A diesel engine's connecting rods need designing, without their caps. Each engine has four, so 12,000 are made a year. Measure from the crankpin's centre.

- Crankpin 55 mm, between webs 34.6 mm apart, with a fillet of 3 mm radius at each end. The shells need a 58 mm housing and are 28 mm wide; each has a 5 mm tang, 8 mm off the middle.
- The cap joins at the pin's centre line. Two fitted M10 bolts, 37 mm either side, come up through it. Their 11 mm ground shanks reach 3.5 mm past the joint, their threads 21 mm.
- Piston pin 30 mm, centre at 156 mm, in a pressed-in bush 33 mm outside and 30 mm long. The piston's bosses stand at least 33 mm apart.
- Gas pushes down with 60 kN.
- The rod goes in from above, through the 98 mm cylinder.

60 kN of compression and 12,000 pieces a year point to a drop forging in 42CrMo4, parted on its middle plane with 5 degrees of draft.

The shank is an I-section 22 mm thick, with pockets 8 mm deep each side and a 6 mm web. Its smallest section, near the eye, is about 365 mm²: 60,000 / 365 = 164 MPa.

The big end is 34 mm wide, leaving 0.6 mm of side play between the webs. The eye is 32 mm wide and stays clear of the piston, so the big end alone guides the rod sideways. Chamfers in the big end clear the crankpin's fillets.

A 5 mm hole down through the top of the eye lets splashed oil in to the piston pin. Without it, oil would reach the bush only from its ends, and the pin might run dry and seize. The hole is drilled on through the bush once that is pressed in, and the burr inside is taken off.

The bolt bosses have a 9 mm radius, so the rod spans 2 × (37 + 9) = 92 mm and passes the 98 mm cylinder. Each bolt hole starts with 5 mm bored to 11 mm, where the ground shank locates the cap, then is tapped M10.

CAD program (CadQuery, mm):

```python
"""Rod."""

from math import acos, atan2, cos, hypot, sin
import cadquery as cq

SIDES = (-1, 1)


def band(plane, circles):
    """The outline of a band laid anticlockwise round circles (u, v, r). A negative r is a hollow corner."""
    runs = []
    for (ua, va, ra), (ub, vb, rb) in zip(circles, circles[1:] + circles[:1]):
        out = atan2(vb - va, ub - ua) - acos((ra - rb) / hypot(ub - ua, vb - va))
        u, v = cos(out), sin(out)
        runs.append(((ua + ra * u, va + ra * v), (ub + rb * u, vb + rb * v)))
    outline = plane.moveTo(*runs[0][0])
    for (_, end), (after, _) in zip(runs, runs[1:] + runs[:1]):
        outline = outline.lineTo(*end).tangentArcPoint(after, relative=False)
    return outline.close()


ROD_LENGTH = 156
BIG_END = 58
BUSH_D = 33
TANG_X, TANG_D, TANG_DEPTH = 8, 5, 4  # the tang that locates a bearing shell
ROD_WIDTH = 34
EYE_WIDTH = 32
OIL_HOLE = 5  # drilled on through the bush once that is pressed in
ROD_BOLT = 37
ROD_BOSS = 24
DRAFT = 5

ROD_SHANK, ROD_BOLTS = 11, [(0, s * ROD_BOLT) for s in SIDES]  # the ground shanks of two DIN 609 bolts cross the joint and locate the cap

# The forging, drafted both ways from the parting at x = 0
shank = band(
    cq.Workplane("YZ"),
    [(-21, 31, 3), (21, 31, 3), (44, 66, -28), (0, ROD_LENGTH, 12), (-44, 66, -28)],
).extrude(11, both=True, taper=DRAFT)
big_end = cq.Workplane("YZ").circle(78 / 2).extrude(ROD_WIDTH / 2, both=True, taper=DRAFT)
eye = (
    cq.Workplane("YZ")
    .center(0, ROD_LENGTH)
    .circle(44 / 2)
    .extrude(EYE_WIDTH / 2, both=True, taper=DRAFT)
)

# Bolt bosses with domed ends
bosses = (
    cq.Workplane("XY", origin=(0, 0, -5))
    .pushPoints(ROD_BOLTS)
    .circle(9)
    .extrude(ROD_BOSS + 5)
)
domes = cq.Workplane("XY", origin=(0, 0, ROD_BOSS)).pushPoints(ROD_BOLTS).sphere(9, angle1=0)

# The joint face is at z = 0
below_joint = cq.Workplane("XY", origin=(0, 0, -50)).box(40, 100, 50, centered=(True, True, False))

# Pockets in both sides of the shank
pockets = (
    band(cq.Workplane("YZ", origin=(-11, 0, 0)), [(0, 56, 9), (0, ROD_LENGTH - 34, 7)])
    .extrude(8, taper=8)
    .mirror("YZ", union=True)
)

# Big end bore, with chamfers for the crankpin's fillets
bore = (
    cq.Workplane("XY")
    .polyline([
        (-18, 0),
        (-18, 31.5),
        (13.5 - BIG_END / 2, BIG_END / 2),
        (BIG_END / 2 - 13.5, BIG_END / 2),
        (18, 31.5),
        (18, 0),
    ])
    .close()
    .revolve(360, (0, 0, 0), (1, 0, 0))
)
eye_bore = (
    cq.Workplane("YZ")
    .center(0, ROD_LENGTH)
    .circle(BUSH_D / 2)
    .extrude(EYE_WIDTH / 2 + 1, both=True)
)
# Through the top of the eye only
oil_hole = (
    cq.Workplane("XY", origin=(0, 0, ROD_LENGTH))
    .circle(OIL_HOLE / 2)
    .extrude(44 / 2 + 1)
)
tang = (
    cq.Workplane("XY")
    .center(TANG_X, BIG_END / 2 - 1)
    .circle(TANG_D / 2)
    .extrude(TANG_DEPTH)
)

rod = (
    shank.union(big_end)
    .union(bosses)
    .union(domes)
    .union(eye)
    .cut(below_joint)
    .cut(pockets)
    .cut(bore)
    .cut(eye_bore)
    .cut(oil_hole)
    .cut(tang)
)

# Bolt holes: shank, M10 thread, and a tap drill that goes three pitches deeper than its thread
for d, depth in [(ROD_SHANK, 5), (10, 24), (8.5, 24 + 3 * 1.5)]:
    rod = rod.cut(cq.Workplane("XY").pushPoints(ROD_BOLTS).circle(d / 2).extrude(depth))

result = rod
```
